- Closes one end of a slide's channel-shaped bed, holds the sheet cover's end and takes the blow of the end buffer.
- Datum: x = 0 mid-width, z = 0 on the bed's floor.
- Fixing from below through the floor: M5 at x ±30.
- The bed's walls stand at x ±51. From x 40 outward, on one side, the floor is 1.5 higher.
- Cover: inside top at z 46.5, inside width 99; its M4 screws enter the end face at x ±36, z 33.
- Buffer or its spacer: M4 stud at x 0, z 35, pushing up to 1,000 N along the slide.
- A belt wheel leaves 11 mm of length.
- One shape for both ends. Yearly need: 800.

The blow decides the foot. 1,000 N at 35 mm height tips the block with 35 N m, and in a thickness of 10 mm the two M5 screws sit 5 mm from the edge it tips on. That asks 3.5 kN of each, so their threads go 11 mm deep into the 6061. Bending at the foot is mild: 35 N m on 76 x 10² / 6 = 1,267 mm³ is 28 MPa.

The block is milled, 94 wide and 43 high, which leaves 2.5 mm to the cover at each side and 3.5 at the top. Both lower corners are cut off by 9 mm at 45 degrees. The foot then ends at x 38 and clears the raised floor at 40. With both corners cut, the same piece fits either end whichever way it is turned.

The M4 holes for cover and buffer are tapped right through, so either face can be the outer one.

The part in build123d (millimetres):

```python
"""Y end block."""

from build123d import *

UP = Vector(0, 0, 1)
BACK, FRONT = Vector(0, 1, 0), Vector(0, -1, 0)


def grid(xs, ys, zs):
    """Every point with one of these x, y and z; a single number stands for itself."""
    xs, ys, zs = (v if isinstance(v, (list, tuple)) else [v] for v in (xs, ys, zs))
    return [Vector(x, y, z) for x in xs for y in ys for z in zs]


def pair(half, middle=0):
    return [middle - half, middle + half]


def shifted(spots, way, by):
    return [spot + way * by for spot in spots]


PITCH = {3: 0.5, 4: 0.7, 5: 0.8, 6: 1, 8: 1.25}  # ISO metric coarse
BLOCK_H = 28
SADDLE_T = 10
BUFFER_Z = 35
END_W, END_T, END_H, END_SCREW_X, END_RELIEF = 94, 10, 43, 30, 9  # end blocks
END_COVER_HOLES = grid(pair(36), 0, BLOCK_H + SADDLE_T / 2)


def facing(spot, way):
    return Plane(spot, z_dir=way).location


def boss(spots, way, d, length, mode=Mode.ADD):
    with Locations(*[facing(spot, way) for spot in spots]):
        Cylinder(d / 2, length, align=(Align.CENTER, Align.CENTER, Align.MIN), mode=mode)


def drill(spots, way, d, depth):
    boss(spots, way, d, depth, Mode.SUBTRACT)


def blind_tap(spots, way, size, depth):
    """A thread of that depth, in a hole drilled three pitches deeper."""
    drill(spots, way, size, depth)
    drill(spots, way, round(size - PITCH[size] + 0.001, 1), depth + 3 * PITCH[size])


with BuildPart() as end:
    with BuildSketch(Plane.XZ) as section:
        Rectangle(END_W, END_H, align=(Align.CENTER, Align.MIN))
        chamfer(section.vertices().group_by(Axis.Y)[0], END_RELIEF)
    extrude(amount=END_T / 2, both=True)
    drill(shifted(END_COVER_HOLES + grid(0, 0, BUFFER_Z), FRONT, END_T / 2), BACK, 4, END_T)
    blind_tap(grid(pair(END_SCREW_X), 0, 0), UP, 5, 11)

result = end.part
```
